- Toothed segment that turns a gripper finger's crank from a central worm, at 45:1. Datum: crank axis; the worm axis crosses at 30.6 mm.
- Worm: hardened steel, single start, axial module 1, 20° pressure angle, pitch radius 8.1 mm, tip diameter 18.2 mm. Two fingers use it from opposite sides, where its thread lies half a lead apart.
- Swing: 22.15° either side of the line to the worm, plus 1.5° to fixed stops. The stops stand 57.65° above and below that line, from 13.6 mm out.
- Crank: a fork slot 4.05 mm wide that ends 8.7 mm past the axis; hub bushes 10 mm outside; a 4 mm tie pin at 12 mm radius, on the line to the worm at mid-swing. The fork's cheeks reach 16.5 mm from the axis, round that pin.
- Room: 9.6 mm wide.
- Worst torque 30 N m, when one finger takes it all.
- Greased for life; 1,600 a year.

Sliding on a hardened worm under load points to bronze. I use hard-rolled phosphor bronze plate, with outline, throat and teeth all milled.

A pitch radius of 30.6 − 8.1 = 22.5 mm gives 45 teeth to the full circle at module 1. The tooth force is 30 / 0.0225 = 1.33 kN. The rim is 9 mm wide and throated round the worm, so the flanks touch along a line. With two teeth sharing, the root sees 667 / (9 × 1 × 0.4) = 185 MPa.

The teeth lie 2° off the middle line, a quarter of their 8° pitch. Turned over, the same piece is half a pitch different, which is what the worm's far side needs. One shape therefore serves both fingers, and a spot on one face shows which way up it is.

The end faces stand 34° either side of the middle and are the travel stops. Inside 17.3 mm radius the piece thins to a 4 mm web for the crank's fork.

The model, in build123d:

```python
"""Sector."""

import math
from build123d import *

def polar(length, angle):
    return Vector(length, 0).rotate(Axis.Z, angle)


def heading(v):
    return math.degrees(math.atan2(v.Y, v.X))


PIVOT_A = Vector(30.6, 57.9)  # crank axis in the gripper: distance from the worm's axis, and height; in this program it is the origin
LEAD_IN = 0.3
SEAT = 0.02  # interference of the tie pin
HUB_BUSH_OD = 10
WORM_MODULE, SECTOR_TEETH, WORM_BACKLASH, PRESSURE_ANGLE = 1, 45, 0.06, 20  # axial module; each of the two gives that backlash
SECTOR_R = WORM_MODULE * SECTOR_TEETH / 2
WORM_R = PIVOT_A.X - SECTOR_R
LEAD = math.pi * WORM_MODULE  # one start at 3.5 degrees: it locks itself down to a friction of 0.058
SECTOR_STEP = 360 / SECTOR_TEETH
SECTOR_SKEW = SECTOR_STEP / 4  # turned over, the same sector meets the worm's far side half a lead higher
SECTOR_GAPS = [SECTOR_SKEW + k * SECTOR_STEP for k in range(-4, 5)]
SECTOR_END = SECTOR_GAPS[-1]  # both end faces are stops
SECTOR_W, WEB_T, WEB_R, HUB_R, SECTOR_WAIST = 9, 4, 17.3, 8.5, (13, 5.2)
SECTOR_RIM_R, THROAT_R, TIP_CLEARANCE = SECTOR_R + 1.5 * WORM_MODULE, WORM_R - WORM_MODULE, 0.25 * WORM_MODULE
SECTOR_MARK_R, SECTOR_MARK_D = 19.3, 1.6  # a spot on one face: on both fingers it looks to the front
DRIVE_PIN, DRIVE_PIN_R = (4, 8), 12
MIN = (Align.CENTER, Align.CENTER, Align.MIN)
MAX = (Align.CENTER, Align.CENTER, Align.MAX)


def belt(wheels):
    """A face whose edge runs anticlockwise on tangents round circles (x, y, r); r < 0 is a hollow, 0 a sharp corner."""
    runs, edges = [], []
    for (x0, y0, r0), (x1, y1, r1) in zip(wheels, wheels[1:] + wheels[:1]):
        way = math.atan2(y1 - y0, x1 - x0) - math.asin((r1 - r0) / math.hypot(x1 - x0, y1 - y0))
        out = Vector(math.sin(way), -math.cos(way))
        runs.append((Vector(x0, y0) + out * r0, Vector(x1, y1) + out * r1, r1))
    for (start, end, r), (onward, _, _) in zip(runs, runs[1:] + runs[:1]):
        edges.append(Edge.make_line(start, end))
        if r:
            edges.append(Edge.make_tangent_arc(end, end - start, onward))
    return Face(Wire(edges))


def wheel(at, r):
    return (at.X, at.Y, r)


def lead_in(d):
    """A chamfer in the mouth of the hole below each location."""
    Cone(d / 2, d / 2 + LEAD_IN, LEAD_IN, align=MAX, mode=Mode.SUBTRACT)


def faces_at(half):
    """The two sides of a plate, each looking outward."""
    return Plane.XY.offset(half), Plane((0, 0, -half), (1, 0, 0), (0, 0, -1))


def pivot_hole(x, y, d, half):
    """A reamed hole through a plate or fork, led in from both sides."""
    with Locations((x, y, 0)):
        Cylinder(d / 2, 2 * half, mode=Mode.SUBTRACT)
        with Locations(*faces_at(half)):
            lead_in(d)


WORM_TIP_D = 2 * (WORM_R + WORM_MODULE)


def sector_outline():
    """One end face runs out in a tooth gap; the other is bevelled back to the last gap."""
    (waist, cove), end, last = SECTOR_WAIST, SECTOR_END, SECTOR_GAPS[0]
    bevel = [wheel(polar(SECTOR_R - WORM_MODULE - TIP_CLEARANCE, -end), 0), wheel(polar(SECTOR_RIM_R + 0.5, last), 0), wheel(polar(32, last), 0)]
    with BuildSketch() as outline:
        add(belt([(0, 0, HUB_R), wheel(polar(waist, -end) + polar(cove, -end - 90), -cove), *bevel, wheel(polar(32, end), 0), wheel(polar(waist, end) + polar(cove, end + 90), -cove)]))
        Circle(SECTOR_RIM_R, mode=Mode.INTERSECT)
    return outline.face()


def sector_flank(side, depth, z):
    """A point on one flank (side 1 or -1) of the gap that lies on x, in the section at z: the worm's envelope, so that they touch along a line.
    depth runs from 0, outside the rim, to 1, which the worm's tip makes."""
    outer, slant, rise = WORM_R - 1.5 * WORM_MODULE, math.tan(math.radians(PRESSURE_ANGLE)), LEAD / 2 / math.pi
    reach = outer + depth * (math.sqrt((WORM_TIP_D / 2) ** 2 - z**2) - outer)
    r = math.hypot(reach, z)
    along = rise * math.atan2(z, reach) + side * (LEAD / 4 + WORM_BACKLASH / 2 - (r - WORM_R) * slant)
    touch = (reach - WORM_R) / (side * slant * reach / r + rise * z / r**2)  # where the flank's normal passes through the pitch point
    return Vector(PIVOT_A.X - reach, touch, z).rotate(Axis.Z, math.degrees((along - touch) / SECTOR_R))


def sector_root(z):
    """The bottom of that gap."""
    middle = sector_flank(1, 1, z) + sector_flank(-1, 1, z)
    return polar(PIVOT_A.X - math.sqrt((WORM_TIP_D / 2 + TIP_CLEARANCE) ** 2 - z**2), heading(middle)) + Vector(0, 0, z)


def tooth_gap():
    sections = []
    for k in range(-3, 4):
        z = k * (SECTOR_W / 2 + 0.1) / 3
        down, up = [sector_flank(1, depth, z) for depth in (0, 0.6, 1)], [sector_flank(-1, depth, z) for depth in (1, 0.6, 0)]
        arcs = [Edge.make_three_point_arc(*points) for points in (down, (down[2], sector_root(z), up[0]), up)]
        sections.append(Wire([*arcs, Edge.make_line(up[2], down[0])]))
    return Solid.make_loft(sections)


gap = tooth_gap()
with BuildPart() as sector:
    extrude(sector_outline(), SECTOR_W / 2, both=True)
    with Locations(*faces_at(WEB_T / 2)):
        Cylinder(WEB_R, SECTOR_W, align=MIN, mode=Mode.SUBTRACT)
    chamfer(sector.edges().filter_by(lambda e: e.geom_type == GeomType.CIRCLE and math.isclose(e.radius, HUB_R)), LEAD_IN)
    Torus(PIVOT_A.X, THROAT_R, mode=Mode.SUBTRACT)
    with Locations(*[Rot(0, 0, angle) for angle in SECTOR_GAPS]):
        add(gap, mode=Mode.SUBTRACT)
    pivot_hole(0, 0, HUB_BUSH_OD, WEB_T / 2)
    pivot_hole(DRIVE_PIN_R, 0, DRIVE_PIN[0] - SEAT, WEB_T / 2)
    with Locations((SECTOR_MARK_R, 0, SECTOR_W / 2)):
        Cone(0, SECTOR_MARK_D / 2, SECTOR_MARK_D / 2, align=MAX, mode=Mode.SUBTRACT)

result = sector.part
```
